- Receives a 2.4 GHz hand controller at 20 m indoors, inside a toy quadcopter.
- Datum: centre of the circuit board's underside, nose toward -y.
- Soldered into a 0.7 mm hole at x 2.7, y -6.3 mm; the board is 1 mm thick.
- Room: a plastic dome, 8 mm free radius about the centre. Its ceiling is 5 mm up in the middle and 4.1 mm up at that radius.
- A steel slide switch stands on the board at the rear, at x -3.35 to 3.35 and y 6.6 to 9.2 mm; its top is 2.4 mm above the datum.
- A foil battery pouch lies 0.8 mm below the datum; keep as far from it as the room allows.
- Must hold its shape by itself through crashes and 100 mm drops.
- 200,000 a year.

A quarter wave at 2.45 GHz is 300 / 2.45 / 4 = 30.6 mm, almost twice the width of the dome. The wire therefore stands up from its hole, turns through a 0.8 mm radius knee and curls round the dome for 220° at 6.8 mm radius. Its length is 3.1 + 1.3 + 26.1 = 30.5 mm.

The curl lies 3.9 mm above the board's underside. That leaves about 4.4 mm between the wire and the battery's foil, and nearly 0.2 mm below the ceiling. At the rear the wire passes 1.25 mm above the switch.

I use 0.5 mm enamelled copper wire, half hard. Stripped and tinned at its foot, it solders like any component lead. It keeps its bend without a holder, and the enamel insulates it if it is knocked against a component. Bent wire needs no mould. The reach still has to be tested in the closed housing.

CAD program (FreeCAD, mm):

```python
"""Antenna. A quarter wave of enamelled wire; it rises from the board and curls close under the dome, away from the cell.

The origin is the wire's foot, in its hole at the board's underside. To fit, the part is turned 30 degrees anticlockwise, seen from above, which centres the curl on the board.
"""

import math
import FreeCAD as App
import Part
from FreeCAD import Vector

ANTENNA_D = 0.5
ANTENNA_H = 3.9
ANTENNA_KNEE = 0.8
ANTENNA_R = 6.8
ANTENNA_ARC = 220


def curl_point(angle):
    return Vector(ANTENNA_KNEE + ANTENNA_R * math.sin(angle), ANTENNA_R * (1 - math.cos(angle)), ANTENNA_H)


stem_top = Vector(0, 0, ANTENNA_H - ANTENNA_KNEE)
stem = Part.LineSegment(Vector(0, 0, 0), stem_top)

bend = math.radians(45)
knee_middle = stem_top + Vector(1 - math.cos(bend), 0, math.sin(bend)) * ANTENNA_KNEE
knee = Part.Arc(stem_top, knee_middle, Vector(ANTENNA_KNEE, 0, ANTENNA_H))

end = math.radians(ANTENNA_ARC)
curl = Part.Arc(curl_point(0), curl_point(end / 2), curl_point(end))

path = Part.Wire([stem.toShape(), knee.toShape(), curl.toShape()])
profile = Part.Wire([Part.makeCircle(ANTENNA_D / 2)])
antenna = path.makePipeShell([profile], True, False)

result = antenna
Part.show(result)
```
